Behind the belly bay of a toy quadcopter, a battery of 36 x 20 x 7.5 mm and 11.5 g sticks out 11 mm, pushed rearward by foam. Design the door that covers and stops it, opens by hand and gets right out of its way. From the body's centre at the frame's joint (x rearward, z up), the bay ends at x = 2 with its outside floor at z = -13.9, and the hull's underside is at z = -5. The battery's end is at x = 13 and its underside at z = -13. A 1.2 mm hinge pin crosses at x = 0, z = -14.7, between lugs 9 mm apart. Between them the bay's floor is open forward to x = -3.4. On the centre line at x = -6.4, the stub of the bay's sprue, 3.6 mm across, stands 2.4 mm below the floor. Catches inside the hull have their inner faces at y = ±13.15 and tops at z = 0.3, from x = 20 to 27.6, beside slots in the hull's floor that run from x = 19.9 to 30.9 and from y = 10.3 to 13.05 on each side. A plug pair, 10.5 x 6.4 x 3.6 mm, is stowed behind the battery with its four 1.2 mm leads. The craft falls 1.5 m; 100,000 a year.

The door is an ABS cup with 0.9 mm walls, reaching back to x = 30.2 so that the plugs and their looped leads fit behind the battery. A sill inside, 2.8 mm high and 1.2 mm thick, takes the battery's push at x = 13.

Each side has a snap tongue 6.4 mm wide and 1.25 mm thick, freed by 1 mm slits. Its barb bites 0.9 mm, but has to move in 1.0 mm to pass the edge of the slot in the hull's floor. The tongue bends over about 13 mm, so its strain is 1.5 x 1.25 x 1.0 / 13.1² = 1.1%, which ABS takes repeatedly. The barbs hold at 45 degrees, so a firm pull opens them. I estimate 8 N for the pair, to be tested with the fall.

The knuckle is 8.6 mm wide, with a 1.4 mm bore that turns freely on the pin. The door swings 180 degrees and lies under the bay, where its middle front vent clears the sprue's stub. A rib 1.6 mm deep meets the bay's floor as the stop. The rib is level with the hinge, so a thumb that pushes on it has almost no lever and can't open the door. Finger and thumb pinch the door's sides at the tongues instead, and pull down. With a friction of 0.3, less 0.026 for the sides' draft, 8 N takes a pinch of 8 / (2 x 0.274) = 15 N, which a hand gives easily.

The part in CadQuery (millimetres):

```python
"""Battery door. A cup round the battery's end and its plug. It swings down and right back under the bay; the origin is the frames'."""

import math
import cadquery as cq

WALL = 0.9
DRAFT = 0.6
RIB = 0.9
HULL_Z = -5
CLIP_LEAD = 0.3
BAY_REAR = 2
BAY_Z = -13.9
BAY_ROUND = 2
BAY_DRAFT = 1.5
BATTERY, BATTERY_X = (36, 20, 7.5), -5  # it stands 11 out of the bay, to be pinched by its sides once the door is open
BATTERY_END, BATTERY_Z = BATTERY_X + BATTERY[0] / 2, BAY_Z + WALL
HINGE_X = 0
HINGE_Z = -14.7
HINGE_R = 1.6
HINGE_PLAY = 0.2
KNUCKLE_HALF = 4.3
PIN_D = 1.2
DOOR_REAR = 30.2
DOOR_HALF = 12.9
DOOR_GAP = 0.1
DOOR_Z, DOOR_VENT, DOOR_VENT_PITCH, DOOR_VENTS, DOOR_VENTS_X = HULL_Z - DOOR_GAP, (7.6, 5), 6.6, 3, (7.9, 18.6)
SILL_HEIGHT, SILL_THICK, SILL_HALF = 2.8, 1.2, 6
GRIP_X, GRIP_HALF = 23.5, 7  # the rib under the door; it is the stop, against the bay's floor
LATCH_X = (20.2, 26.6)
LATCH_THICK = 1.25
LATCH_ROOT_Z = -11.9
LATCH_SLIT = 1
LATCH_BITE = 0.9
LATCH_NOSE = 2.3
CATCH_Y = 13.15
CATCH_Z = 0.3


def tan(degrees):
    return math.tan(math.radians(degrees))


def rib(x0, x1, y0, y1, z0, z1, draft=DRAFT):
    """A drafted rib: these sizes at its tip z1, and thickening toward its root z0."""
    width, depth, grow = abs(x1 - x0), abs(y1 - y0), abs(z0 - z1) * tan(draft)
    return (
        cq.Workplane("XY", origin=((x0 + x1) / 2, (y0 + y1) / 2, z1))
        .rect(width, depth)
        .workplane(offset=z0 - z1)
        .rect(width + 2 * grow, depth + 2 * grow)
        .loft()
    )


def bar(points, workplane, half):
    """A section in that plane, drawn out by half to each side."""
    return workplane.polyline(points).close().extrude(half, both=True)


def left_and_right(shape):
    return shape.union(shape.mirror("XZ"))


def trough(length, half, top, wall):
    """A drafted trough under the hull, with its mouth at x = 0 and its closed end toward -x."""
    grow, past = (top - HULL_Z) * tan(BAY_DRAFT) - wall, wall / 3
    end, mouth = -length - grow, past + grow + wall
    plan = cq.Sketch().rect(mouth - end, 2 * (half + grow)).vertices("<X").fillet(BAY_ROUND + 0.6 - wall)
    return (
        cq.Workplane("XY", origin=((end + mouth) / 2, 0, top))
        .placeSketch(plan)
        .extrude(BAY_Z + wall - top, taper=BAY_DRAFT)
        .faces("<Z")
        .edges("not >X")
        .fillet(BAY_ROUND - wall)
    )


def door_cup(wall=0.0):
    front = BAY_REAR + DOOR_GAP
    cup = trough(DOOR_REAR - front, DOOR_HALF, DOOR_Z + wall, wall)
    return cup.rotate((0, 0, 0), (0, 0, 1), 180).translate((front, 0, 0))


def door_side(z):
    """The y of the door's drafted side, which its tongues carry on."""
    return DOOR_HALF + (z - HULL_Z) * tan(BAY_DRAFT)


BARB_TIP = (CATCH_Y + LATCH_BITE, CATCH_Z + LATCH_BITE)


def door_tongue():
    """Its barb lies on the catch at 45 degrees, and leads in at 25."""
    heel, top, foot = CATCH_Z - CATCH_Y + door_side(CATCH_Z), BARB_TIP[1] + LATCH_NOSE, BATTERY_Z - WALL / 3
    section = [(door_side(foot) - LATCH_THICK, foot), (door_side(LATCH_ROOT_Z), LATCH_ROOT_Z), (door_side(heel), heel), BARB_TIP,
               (BARB_TIP[0] - LATCH_NOSE * tan(25), top), (door_side(top) - LATCH_THICK, top)]
    return bar(section, cq.Workplane("YZ", origin=(sum(LATCH_X) / 2, 0, 0)), (LATCH_X[1] - LATCH_X[0]) / 2)


def door_slits():
    front, rear = (rib(x, x + way * LATCH_SLIT, DOOR_HALF - 2.5, DOOR_HALF + 0.5, HULL_Z, LATCH_ROOT_Z) for x, way in zip(LATCH_X, (-1, 1)))
    return left_and_right(front).union(left_and_right(rear))


def knuckle_bore():
    """The bore for the hinge's pin, with a chamfer at each mouth."""
    r = (PIN_D + HINGE_PLAY) / 2
    return (
        cq.Workplane("XY", origin=(HINGE_X, 0, HINGE_Z))
        .polyline([(0, -KNUCKLE_HALF), (r + CLIP_LEAD, -KNUCKLE_HALF), (r, CLIP_LEAD - KNUCKLE_HALF),
                   (r, KNUCKLE_HALF - CLIP_LEAD), (r + CLIP_LEAD, KNUCKLE_HALF), (0, KNUCKLE_HALF)])
        .close()
        .revolve(360, (0, 0, 0), (0, 1, 0))
    )


neck = BAY_REAR + 2 * HINGE_R
knuckle = cq.Workplane("XZ", origin=(HINGE_X, 0, HINGE_Z)).circle(HINGE_R).extrude(KNUCKLE_HALF, both=True)
knuckle = knuckle.union(
    bar([(HINGE_X, HINGE_Z - HINGE_R), (HINGE_X + HINGE_R / 2, HINGE_Z - HINGE_R), (neck - HINGE_R, BAY_Z), (neck - HINGE_R, HINGE_Z + HINGE_R),
         (HINGE_X, HINGE_Z + HINGE_R)], cq.Workplane("XZ"), KNUCKLE_HALF)
)

top = BATTERY_Z + SILL_HEIGHT
sill = bar([(BATTERY_END, BATTERY_Z), (BATTERY_END, top - 0.8), (BATTERY_END + 0.3, top), (BATTERY_END + SILL_THICK, top),
            (BATTERY_END + SILL_THICK, BATTERY_Z)], cq.Workplane("XZ"), SILL_HALF)

grip = rib(GRIP_X - RIB / 2, GRIP_X + RIB / 2, -GRIP_HALF, GRIP_HALF, BAY_Z, 2 * HINGE_Z - BAY_Z)

vents = (
    cq.Workplane("XY", origin=(0, 0, BAY_Z))
    .pushPoints([(x, (i - (DOOR_VENTS - 1) / 2) * DOOR_VENT_PITCH) for x in DOOR_VENTS_X for i in range(DOOR_VENTS)])
    .box(*DOOR_VENT, WALL, centered=(True, True, False))
    .edges("|Z")
    .fillet(1.5)
)

result = (
    door_cup()
    .cut(door_cup(WALL))
    .union(left_and_right(door_tongue()))
    .cut(door_slits())
    .union(knuckle)
    .union(sill)
    .union(grip)
    .cut(vents)
    .cut(knuckle_bore())
)
```
